Design the side wall of a belt guard for a pod sheller. A flat face plate will close its outer side and the end by the motor; you do the wall between.

Origin: the large pulley's axis, with the line toward the motor pulley as x. The large pulley is 204 mm in outside diameter. The motor pulley is 54 mm, and moves as the belt is tightened, from x = 363, 8 mm to one side, to x = 392, 14.5 mm to the other. Nothing may rub at either end.

Across the machine, the wall starts on mounting tabs 14.4 mm inboard of the belt's mid-plane. The large pulley's shaft reaches 17 mm outboard. The guard is hosed down, and knocked when the machine is wheeled about. 300 a year.

The wall follows the belt: an arc round the large pulley and two straights that close in toward the motor. The arc's inside radius is 112 mm, 10 mm clear of the pulley. It spans 200°, so each straight tapers by 10°.

The tight spot is the motor pulley with the belt fully tightened. Its far edge is then 392.4 sin 10° + 14.5 cos 10° + 27 = 109.4 mm out, measured square to the straight, which leaves 2.6 mm. The straights are 412 mm long and end at x = 425, beyond the pulley's last reach of 419.

A width of 44 mm passes the shaft's end by 12.6 mm.

I make it from one strip of 1.21 mm stainless 304, about 1.2 m long, laser-cut and rolled. The large radius needs no tool of its own. Face plate and tabs are welded on.

The part in FreeCAD (millimetres):

```python
"""Guard rim."""

import math

import FreeCAD as App
import Part
from FreeCAD import Vector

SHEET = 1.21
GUARD_W = 44
GUARD_R = 112
GUARD_TAPER = 10
GUARD_STRAIGHT = 412


def guard_side(radius):
    """Where one straight of the belt guard starts and ends."""
    taper = math.radians(GUARD_TAPER)
    start = Vector(radius * math.sin(taper), radius * math.cos(taper), 0)
    end = start + Vector(
        GUARD_STRAIGHT * math.cos(taper),
        -GUARD_STRAIGHT * math.sin(taper),
        0,
    )
    return start, end


inner_start, inner_end = guard_side(GUARD_R)
outer_start, outer_end = guard_side(GUARD_R + SHEET)

inner_start_low = Vector(inner_start.x, -inner_start.y, 0)
inner_end_low = Vector(inner_end.x, -inner_end.y, 0)
outer_start_low = Vector(outer_start.x, -outer_start.y, 0)
outer_end_low = Vector(outer_end.x, -outer_end.y, 0)

outline = [
    Part.LineSegment(inner_end, inner_start),
    Part.Arc(inner_start, Vector(-GUARD_R, 0, 0), inner_start_low),
    Part.LineSegment(inner_start_low, inner_end_low),
    Part.LineSegment(inner_end_low, outer_end_low),
    Part.LineSegment(outer_end_low, outer_start_low),
    Part.Arc(outer_start_low, Vector(-(GUARD_R + SHEET), 0, 0), outer_start),
    Part.LineSegment(outer_start, outer_end),
    Part.LineSegment(outer_end, inner_end),
]
profile = Part.Face(Part.Wire([curve.toShape() for curve in outline]))
rim = profile.extrude(Vector(0, 0, GUARD_W))

result = rim
Part.show(result)
```
